- Close the rear of a robot joint's motor housing, hold the rotor's rear bearing, and carry brake and circuit board.
- Datum: a step inside the housing; depths run rearward.
- Housing: 86.2 mm bore behind the step. Three countersunk M3 × 8 screws come in radially at 60°, 180° and 300°, 4.25 mm deep.
- Bearing: 50 mm outside, from 0 to 6 mm, free to slide. A 1.2 mm high wave spring behind it pushes with 100 N. The shaft is 40 mm.
- Brake: 1.2 N m, seated at 8.5 mm. Three M3 screws on a 76 mm circle at 30°, 150° and 270°, entering 5 mm.
- Board pillars: M3 studs, 5 mm long, on the same circle at 90°, 210° and 330°.
- The motor's plug, 11 × 5.3 mm, stands on that circle at 240°, and a 2 mm sensor lead in a sleeve passes at 0°.
- 80 a year, two in each arm: one in its fixed base, one in its first link. Every gram counts in the arm's 12.4 kg.

Bearing seat and outer spigot must share one axis, or the rotor runs off-centre in its motor. Both are turned in 6061-T6, the light choice for such small forces.

The spigot is 86.17 mm, 0.03 mm under the bore, and the front face rests on the housing's step. The bearing seat is 7.2 mm deep: 6 mm for the bearing and 1.2 mm for the spring. A lip 1.3 mm thick and 44 mm in bore holds the spring and clears the shaft.

Six equal M3 holes on the 76 mm circle serve brake and pillars in turn. A notch 11.1 mm wide, open at the rim, takes the motor's plug, and a 3 mm hole the sensor lead in its sleeve.

Between bearing and screws the metal does little. A ring pocket 6 mm wide and 6.5 mm deep is turned there from the rear, leaving a 2 mm floor and 2.5 mm round the bearing.

The part in FreeCAD (millimetres):

```python
"""Large end shield. End shield: rear bearing, brake and board pillars; a notch in its rim holds the plug of the motor's leads.
The housing's step is at z = -28, and the rear lies toward -z."""

import math
import FreeCAD as App
import Part
from FreeCAD import Vector

PITCH = {2: 0.4, 2.5: 0.45, 3: 0.5, 4: 0.7, 5: 0.8, 6: 1}  # ISO metric coarse
FIT = 0.03  # play of a pilot, off the shaft
EDGE = 0.3  # lead-in chamfer
SEAL_W = 4
SPRING_H = 1.2
POCKET_PCD, POCKET_W, POCKET_DEPTH = 61, 6, 6.5  # a ring pocket lightens the large housing and end shield
CORNER = 1.5  # left by the mill
SHIELD_SCREW, SHIELD_SCREW_L = 3, 8
LEAD_HOLE = 3
EAR_AT = 30
SHIELD_AT = 60
MOTOR_AT = 240
HALL_AT = 0
PLUGS = {"Motor plug": (11, 5.3, 21)}

z_gear, fine = 9, 3
stator, stack, motor_l = 85, 13, 24
shaft, ball_d, ball_w = 40, 50, 6
rear_pcd = 76

overhang = (motor_l - stack) / 2
# toward the board
z_wall = z_gear - SEAL_W - 1 - ball_w
z_stack = z_wall - 1 - overhang
z_shield = z_stack - stack - overhang - 1
z_brake = z_shield - ball_w - SPRING_H - 1.3
z_shield_screw = (z_shield + z_brake) / 2
lead_r = rear_pcd / 2


def polar(r, angle):
    return r * math.cos(math.radians(angle)), r * math.sin(math.radians(angle))


def outline(outside, inside):
    """The section of a turned piece. Both lists run toward +z; a corner is radius, z and perhaps a chamfer."""
    corners, points = [*outside, *inside[::-1]], []
    for k, (r, z, *cut) in enumerate(corners):
        for r2, z2, *_ in (corners[k - 1], corners[(k + 1) % len(corners)]) if cut else ():
            part = cut[0] / math.hypot(r2 - r, z2 - z)
            points.append((r + (r2 - r) * part, z + (z2 - z) * part))
        points += [] if cut else [(r, z)]
    return points


def section(outside, inside):
    points = [Vector(r, 0, z) for r, z in outline(outside, inside)]
    return Part.Face(Part.makePolygon(points + points[:1]))


def thread_depth(size, engaged):
    return round(engaged + 1.5 * PITCH[size] + 0.05, 1)


def drill_depth(size, engaged):
    return round(thread_depth(size, engaged) + 1.5 * PITCH[size] + 0.1, 1)


r, lip, floor = stator / 2 + 0.6 - FIT / 2, shaft / 2 + 2, z_shield - ball_w - SPRING_H
profile = section([(r, z_brake, EDGE), (r, z_shield, 0.2)],
                  [(lip, z_brake), (lip, floor), (ball_d / 2, floor), (ball_d / 2, z_shield, EDGE)])
shield = profile.revolve(Vector(0, 0, 0), Vector(0, 0, 1), 360)
height = z_shield - z_brake

# ring pocket
base = Vector(0, 0, z_brake)
pocket = Part.makeCylinder((POCKET_PCD + POCKET_W) / 2, POCKET_DEPTH, base)
pocket = pocket.cut(Part.makeCylinder((POCKET_PCD - POCKET_W) / 2, POCKET_DEPTH, base))
shield = shield.cut(pocket)

# screw holes of the rear
for k in range(6):
    place = Vector(*polar(rear_pcd / 2, EAR_AT + 60 * k), z_brake)
    shield = shield.cut(Part.makeCylinder(fine / 2, height, place))

# notch for the motor plug
width, depth, _ = PLUGS["Motor plug"]
notch_floor, width = lead_r - depth / 2, width + 0.1
notch = Part.makeBox(width, width, height, Vector(notch_floor, -width / 2, z_brake))
notch = notch.makeFillet(CORNER, [e for e in notch.Edges if e.BoundBox.ZLength > height / 2])
notch.rotate(Vector(0, 0, 0), Vector(0, 0, 1), MOTOR_AT)
shield = shield.cut(notch)

# hole for the Hall leads
shield = shield.cut(Part.makeCylinder(LEAD_HOLE / 2, height, Vector(*polar(lead_r, HALL_AT), z_brake)))

# radial screw holes in the rim
for k in range(3):
    angle = SHIELD_AT + 120 * k
    place = Vector(*polar(stator / 2 + 0.6, angle), z_shield_screw)
    inward = Vector(*polar(-1, angle), 0)
    shield = shield.cut(Part.makeCylinder(SHIELD_SCREW / 2, drill_depth(SHIELD_SCREW, SHIELD_SCREW_L - 2.4), place, inward))

result = shield
Part.show(result)
```
